This plate locates the four arms of a small indoor quadcopter and carries its circuit boards; 20 are needed a year. Measured from the aircraft's centre and the plate's underside, the arms lie beneath it on the diagonals, each held by two M3 screws 47 mm out and 5 mm either side of the arm's line, while 1.5 mm upright ribs on the same lines come in from outside and seat at 43 mm. Boards above and below share four M2 screws on a 44 mm square, the upper board's four M3 studs on a 30 mm square end 0.6 mm above the underside, and a cable tie round the supply lead loops at x = 29, y = 8 mm with its legs 11 mm apart along y. The ribs take the arms' bending, so the plate keeps the roots in place under 55 N per arm in a fall.

The ribs carry the bending, so this can be a light flat sheet: 1 mm aluminium 6061-T6, laser-cut, tumbled and anodised. Nothing in it needs a fold.

Its four corners reach out over the arm roots, and the sides between them are hollowed to save mass. A 1.75 mm slit runs in from each corner to 43 mm. That gives the 1.5 mm rib 0.25 mm of play in all, and the rib can slide in from outside.

The arm screws get 3.4 mm holes on both sides of each slit, and the board screws get 2.4 mm holes.

The studs end below the plate's top face, so they need an opening. One 36 mm square window with 4 mm corners clears all four and removes about 3.5 g. A 3.5 mm wide slot at x = 29 mm gives the supply lead's tie room to loop.

The part in OpenSCAD (millimetres):

```openscad
// Centre plate.

$fn = 96;

ROOT_SCREWS = [[47, 5], [47, -5]];
TIE_HOLE_D = 3.5;
SLIT_W = 1.75;
M3_CLEAR = 3.4;  // ISO 273, medium
M2_CLEAR = 2.4;
PLATE_T = 1;
CENTRE_SEAT_R = 43;
CENTRE_SIDE = [39, 43.5, 35.5];
PLATE_CORNER = 1;
CENTRE_WINDOW = 36;
WINDOW_ROUND = 4;
STACK_PITCH = 44;
RELIEF_X = 29;
RELIEF_Y = 8;
RELIEF_SPAN = 11;

function turned(p, angle) = [
    p.x * cos(angle) - p.y * sin(angle),
    p.x * sin(angle) + p.y * cos(angle)
];

// Arc from [-half, -end] through [0, -middle] to [half, -end].
function hollow_side(half, end, middle) =
    let (
        rise = end - middle,
        r = (half * half + rise * rise) / (2 * rise),
        sweep = asin(half / r)
    )
    [for (i = [-32:32])
        [r * sin(sweep * i / 32), r * cos(sweep * i / 32) - r - middle]];

// Four hollow sides, and a slit for a rib in each corner.
module star_plate(side, seat_r) {
    end = side[1];
    arc = hollow_side(side[0], end, side[2]);
    difference() {
        offset(r = PLATE_CORNER)
            offset(delta = -PLATE_CORNER)
                polygon([for (turn = [0:90:270]) for (p = arc) turned(p, turn)]);
        for (turn = [45:90:315])
            rotate(turn)
                translate([seat_r, -SLIT_W / 2])
                    square([end, SLIT_W]);
    }
}

module window() {
    offset(r = WINDOW_ROUND)
        square(CENTRE_WINDOW - 2 * WINDOW_ROUND, center = true);
}

module relief() {
    hull()
        for (y = [-1, 1] * RELIEF_SPAN / 2)
            translate([RELIEF_X, RELIEF_Y + y])
                circle(d = TIE_HOLE_D);
}

linear_extrude(PLATE_T)
    difference() {
        star_plate(CENTRE_SIDE, CENTRE_SEAT_R);
        window();
        relief();
        for (turn = [45:90:315], p = ROOT_SCREWS)
            rotate(turn)
                translate(p)
                    circle(d = M3_CLEAR);
        for (x = [-1, 1], y = [-1, 1])
            translate([x, y] * STACK_PITCH / 2)
                circle(d = M2_CLEAR);
    }
```
